- This part shields a rubber ring from solvent vapour and lets a thermometer stem slide through it.
- Datum: the flat glass rim that it lies on, 12 mm outside and 9 mm inside.
- Stems of 5.5 to 6.5 mm enter from the side away from the rim, along the axis, and should need no more than 15 N.
- The ring is moulded and bonded to the part's other side. It is 12 mm outside, and its top is 4 mm above the datum. At least 1.5 mm of its bore, at the top, must stay bare to grip the stem.
- A cap squeezes the ring by up to 0.94 mm. The ring must then be able to press this part on the stem.
- With the cap off, ring and part must hang behind the cap's thread crests, about 12.5 mm across, in a 14 mm thread.
- Acetone, ethanol, steam; -45 to 180 °C.
- Yearly need: 5,000.

PTFE resists the solvents and slides on glass with little drag. It has hardly any spring, so the part is kept thin and the rubber does the closing.

A flange of 12.6 × 0.3 mm covers the whole rim and just catches behind the 12.5 mm crests. From it a sleeve rises to 2.4 mm above the datum, which leaves 1.6 mm of the ring bare. Its wall is 0.2 mm, and its waist 5.9 mm: a 6 mm stem touches at once, and a 5.5 needs 0.2 mm of closing on each side. A 6.5 stretches the waist by 10%, and some of that stays. The bore opens to 6.5 mm at the top to lead the stem in, and to about 7.5 mm at the rim face.

The cuff is turned from rod. Face and bore are finished while the rod is solid round them, then the back in light passes; the thin wall is the risk. The back is etched for the bond.

The model, in FreeCAD:

```python
"""Cuff."""

import math

import FreeCAD as App
import Part
from FreeCAD import Vector

MOUTH_D = 6.5  # both ends of the sleeve, and the ring's dry band above it, which grips the stem when squeezed
FLANGE_D, FLANGE_T = 12.6, 0.3  # the cuff's face on the glass rim; the cap's thread crests keep it from dropping out
SLEEVE_H, SLEEVE_WALL = 2.4, 0.2  # the cuff's collar in the bore, turned instead of formed from film
WAIST_D, FLARE_H = 5.9, 0.9  # the stem is led in to the sleeve's waist, slides on it and is sealed by it
WAIST_R, BELL_R, ROOT_R = 1, 0.7, 0.5


def section(corners):
    """A half section in the XZ plane through corners (r, z, radius), each rounded by its radius."""
    points = [Vector(r, 0, z) for r, z, _ in corners]
    rounds = []  # start, middle and end of the outline's arc at each corner
    for i, (_, _, radius) in enumerate(corners):
        corner = points[i]
        to_last = (points[i - 1] - corner).normalize()
        to_next = (points[(i + 1) % len(points)] - corner).normalize()
        half_angle = to_last.getAngle(to_next) / 2
        setback = radius / math.tan(half_angle)
        middle = corner + (to_last + to_next).normalize() * (radius / math.sin(half_angle) - radius)
        rounds.append((corner + to_last * setback, middle, corner + to_next * setback))
    edges = []
    for i, (start, middle, end) in enumerate(rounds):
        edges.append(Part.LineSegment(rounds[i - 1][2], start).toShape())
        if corners[i][2]:
            edges.append(Part.Arc(start, middle, end).toShape())
    return Part.Face(Part.Wire(edges))


def cuff_bore():
    """Corners of the sleeve's bore, from the flange's face up."""
    return [
        (MOUTH_D / 2, 0, BELL_R),
        (WAIST_D / 2, FLARE_H, WAIST_R),
        (WAIST_D / 2, SLEEVE_H - FLARE_H, WAIST_R),
        (MOUTH_D / 2, SLEEVE_H, 0),
    ]


def cuff_back():
    """Corners of the sleeve's bonded side, from the flange up."""
    root_r = MOUTH_D / 2 - (MOUTH_D - WAIST_D) / 2 * FLANGE_T / FLARE_H
    return [(r + SLEEVE_WALL, z, radius) for r, z, radius in [(root_r, FLANGE_T, ROOT_R), *cuff_bore()[1:]]]


half = section([(FLANGE_D / 2, 0, 0), (FLANGE_D / 2, FLANGE_T, 0), *cuff_back(), *cuff_bore()[::-1]])
cuff = half.revolve(Vector(0, 0, 0), Vector(0, 0, 1), 360)

result = cuff
Part.show(result)
```
